To show an instrument's state, the light of a 3 mm LED (5.1 mm long, with a 3.8 mm collar) has to appear as a bar in the sloping front of its housing, and this part both holds the LED and leads its light out. The datum is the centre of a vertical slot, 15 x 2.5 mm, on the outer face of a 3 mm wall that rises toward the rear at 45.7 degrees and is crowned across its width to a radius of 800 mm, with the slot 66 mm to the right of the crown's middle, seen from the front; a touch screen's edge passes 17 mm straight below that point, and everything is fitted from inside. The visible face is wiped with 70% ethanol and should leave no ledge for dirt, and the yearly need is 4,000.

I mould the part in clear polycarbonate, in a tool that is polished except at the blade's top. Acrylic is clearer but tends to craze in ethanol.

A blade of 14.9 x 2.4 mm fills the slot with 0.05 to 0.1 mm a side, a gap that glue can close. Its top is cut to the slope of the housing, so the lit bar is flush and a cloth runs over it.

There are 17 mm down to the screen, and an LED upright under the blade would leave its leads little room. It therefore lies flat, in a cradle of 14.9 x 7 x 2.9 mm at the blade's foot. The cradle's underside is 7.1 mm below the outer face. A half-round groove, 3.1 mm wide and 4.5 mm long, opens downward, so the LED is laid in from inside the housing and glued.

The cradle reaches 2.5 mm ahead of the groove, and in this clear plastic the light should spread and turn up the blade. The LED's beam runs level along the cradle's underside, and past a square edge its upper half would leave through the upright front face. The cradle's lower front edge therefore has a polished 45-degree chamfer of 2 mm, which turns that half up. It is kept free of glue, which would let the beam straight through. Light that goes straight up meets the top at 45.7 degrees, past the 39 degrees beyond which polished polycarbonate throws it back, so the blade's top is moulded matt, to let it out. The beam's lower half passes beneath the plastic and stays lost, so how bright and how even the bar looks is to be tested.

The part in OpenSCAD (millimetres):

```openscad
// Light pipe, drawn where it sits in the housing: z is up, +y is the rear,
// and the slot's centre on the outer face is at [66, -129.5, 176.6].

$fn = 96;
eps = 0.01;

FACE = [-260, 47];  // foot of the sloping face, [y, z]
ROOF = [-86, 225];  // where the face's line meets the roof, [y, z]
CROWN_R = 800;
LAMP = [66, -129.5];
LAMP_SLOT = [15, 2.5];
LAMP_Z = 170;

PIPE = grown(LAMP_SLOT, -0.05);
PIPE_Z = LAMP_Z + 2.4;  // top of the cradle, foot of the pipe
CRADLE = [PIPE.x, 7, 2.9];
MIRROR = 2;  // chamfer that turns the LED's beam up the pipe

function grown(size, by) = [size.x + 2 * by, size.y + 2 * by];

// A prism of the given size at z = 0 that narrows toward its top.
module drafted(size, height, angle = 1) {
    top = grown(size, -height * tan(angle));
    linear_extrude(height, scale = [top.x / size.x, top.y / size.y], slices = 1)
        square(size, center = true);
}

// The air over the sloping face.
module crown() {
    run = ROOF - FACE;
    translate([0, FACE.x, FACE.y])
        rotate([90 + atan2(run.y, run.x), 0, 0])
            translate([0, 0, -norm(run)])
                linear_extrude(norm(run))
                    difference() {
                        square([290, 400], center = true);
                        translate([0, -CROWN_R])
                            circle(CROWN_R, $fn = 1440);
                    }
}

difference() {
    translate([LAMP.x, LAMP.y, PIPE_Z]) {
        drafted(PIPE, 9.6, 0.5);
        // cradle for the LED
        translate([-PIPE.x / 2, -PIPE.y / 2, -CRADLE.z])
            cube(CRADLE);
    }
    crown();  // the top that it cuts is moulded matt
    translate([LAMP.x, LAMP.y + 1.3, LAMP_Z - 0.5])
        rotate([-90, 0, 0])
            cylinder(r = 1.55, h = 6);
    // 45-degree chamfer under the cradle's front edge, polished and free of glue
    translate([LAMP.x, LAMP.y - PIPE.y / 2, LAMP_Z - 0.5 + MIRROR])
        rotate([135, 0, 0])
            linear_extrude(5)
                square([PIPE.x + 2, 10], center = true);
}
```
